In a hydraulic leg cutter, a flat link pushes each blade shut. We need the journal that the link turns on.

Heights count from the blade's outer face. A 20 mm fitted bolt stands 7.7 mm out of the blade and goes on as an M16 thread, whose thin stainless nut clamps the journal down onto that face with 45 kN. The link is 9.33 mm thick, has a 28 mm bore and must swing freely through about 70° without coming off. A guard plate lies 22.6 mm up; the nut and the bolt's end need 10.5 mm of that. With the blades open, the edge of the cutter's frame lies 11.4 mm up and comes within 15.6 mm of the bolt's axis.

The link pushes with up to 36 kN at every cut, in both blades. It is greased through its own nipple, but blood and wash water get everywhere. 200 a year.

The bolt's clamping must not pinch the link, so the journal is a sleeve slightly longer than the link is thick: 9.43 mm, which leaves 0.1 mm of end play. A 34 mm collar on top keeps the link on. It is 1.8 mm thick, which brings the sleeve to 11.2 mm and leaves 0.9 mm between the bolt's end and the guard plate. The collar's rim passes under the frame's edge with 0.2 mm to spare, so it can't be thicker.

The outside is 27.96 mm in the 28 mm bore. At 36 kN the link presses with 36,000 / (28 × 9.33) = 138 MPa, too much for soft stainless. So the sleeve is turned from 420, hardened against wear, and ground inside and out.

In a plain corner under the collar, a grinding wheel leaves a radius, and the edge of the link's bore would ride on it. So the journal has a relief in that corner, 1 mm wide and 0.2 mm deep. Relief and foot chamfer leave the link about 8.1 mm to bear on, at 159 MPa, which the hardened journal takes.

The 4 mm wall also carries the clamping: 45 kN on the chamfered end face, about 255 mm², is 177 MPa, which hardened 420 takes easily.

The top end has to carry the nut, whose face is 22.5 mm across. A plain bore, straight to the top, would take 20.6 mm of that with its chamfer, and 45 kN would press on 64 mm² with 700 MPa. A stainless nut yields there, and the clamping slackens. So the top 3 mm of the bore closes in to 17 mm, with a 1 mm wide relief for the wheel in the corner below. That clears the thread and stays 0.5 mm above the bolt's shank, and the nut bears on about 154 mm², with 290 MPa. Cold-worked stainless, which yields at 450 MPa, takes that.

CAD program (build123d, mm):

```python
"""Toggle sleeve."""

import math
from build123d import *

SLIP = 0.02  # off the radius of a spigot or shaft that slides into its bore
PLATE_T = 9.53
BLADE_GAP = 0.03
PIN_R = 14
BLADE_T = PLATE_T - 0.2
JAW_Z = BLADE_GAP + BLADE_T
TOGGLE_Z = JAW_Z + 0.05
SLIPPER_Z = TOGGLE_Z + BLADE_T
TOGGLE_SHANK_R = 10
TOGGLE_COLLAR = (17, 1.8)
COLLAR_Z = SLIPPER_Z + 0.05 - BLADE_GAP  # sleeve and pin count from the blade's inner face
NUT_Z = COLLAR_Z + TOGGLE_COLLAR[1]
NUT_SEAT_R, NUT_SEAT_Z = 8.5, NUT_Z - 3  # the bore closes in at the top, to give the nut a wide enough seat
TOGGLE_SLEEVE = [(TOGGLE_SHANK_R, BLADE_T, 0.3), (PIN_R - SLIP, BLADE_T, 0.3), (PIN_R - SLIP, COLLAR_Z), (TOGGLE_COLLAR[0], COLLAR_Z), (TOGGLE_COLLAR[0], NUT_Z, 0.3),
                 (NUT_SEAT_R, NUT_Z, 0.3), (NUT_SEAT_R, NUT_SEAT_Z), (TOGGLE_SHANK_R, NUT_SEAT_Z)]
# Reliefs for the grinding wheel, under the collar and at the end of the wide bore: (radius at the floor, z from, z to)
COLLAR_RELIEF, BORE_RELIEF = (PIN_R - SLIP - 0.2, COLLAR_Z - 1, COLLAR_Z), (TOGGLE_SHANK_R + 0.2, NUT_SEAT_Z - 1, NUT_SEAT_Z)


def outline(points):
    """A flat face through (u, v) points; a third number rounds that corner."""
    clockwise = sum(a[0] * b[1] - a[1] * b[0] for a, b in zip(points, points[1:] + points[:1])) < 0
    face = Face(Wire.make_polygon([p[:2] for p in (points[::-1] if clockwise else points)]))
    for u, v, radius in (p for p in points if len(p) > 2):
        face = face.fillet_2d(radius, [face.vertices().sort_by_distance((u, v, 0))[0]])
    return face


def chamfered(profile):
    """A turned profile of (r, z) points; a third number chamfers that corner."""
    points = []
    for before, corner, after in zip(profile[-1:] + profile[:-1], profile, profile[1:] + profile[:1]):
        if len(corner) == 2:
            points.append(corner)
            continue
        for other in (before, after):
            share = corner[2] / math.dist(corner[:2], other[:2])
            points.append((corner[0] + (other[0] - corner[0]) * share, corner[1] + (other[1] - corner[1]) * share))
    return points


def spun(section, plane=Plane.XY, mode=Mode.ADD):
    """Revolves a face drawn in (r, z) about the plane's normal."""
    add(plane * Solid.revolve(Plane.XZ * section, 360, Axis.Z), mode=mode)


def turned(profile, plane=Plane.XY, mode=Mode.ADD):
    spun(outline(chamfered(profile)), plane, mode)


def drill(*patterns):
    for holes in patterns:
        if holes.slot:
            extrude(holes.slot_outlines(), holes.depth, dir=-holes.face.z_dir, mode=Mode.SUBTRACT)
            continue
        r, core, (sink_d, sink_depth) = holes.d / 2, holes.drill_d / 2, holes.sink
        profile = [(0, 0), (sink_d / 2, 0), (sink_d / 2, -sink_depth)] if sink_d else [(0, 0)]
        profile += [(r, -sink_depth), (r, -holes.depth)]
        if holes.drill_depth > holes.depth:
            profile += [(core, -holes.depth), (core, -holes.drill_depth)]
        point = 0 if holes.through or holes.flat else core / math.tan(math.radians(59))
        cutter = Solid.revolve(Plane.XZ * outline(profile + [(0, -holes.drill_depth - point)]), 360, Axis.Z)
        add([holes.face.location * Pos(u, v) * cutter for u, v in holes.points], mode=Mode.SUBTRACT)


def groove(floor, start, end, inside=False):
    lip = floor / 2 if inside else floor + 10
    turned([(floor, start), (lip, start), (lip, end), (floor, end)], mode=Mode.SUBTRACT)


profile = TOGGLE_SLEEVE
grooves = [COLLAR_RELIEF]
inner_grooves = [BORE_RELIEF]
holes = ()

with BuildPart() as part:
    turned(profile)
    for size in grooves:
        groove(*size)
    for size in inner_grooves:
        groove(*size, inside=True)
    drill(*holes)

result = part.part
```
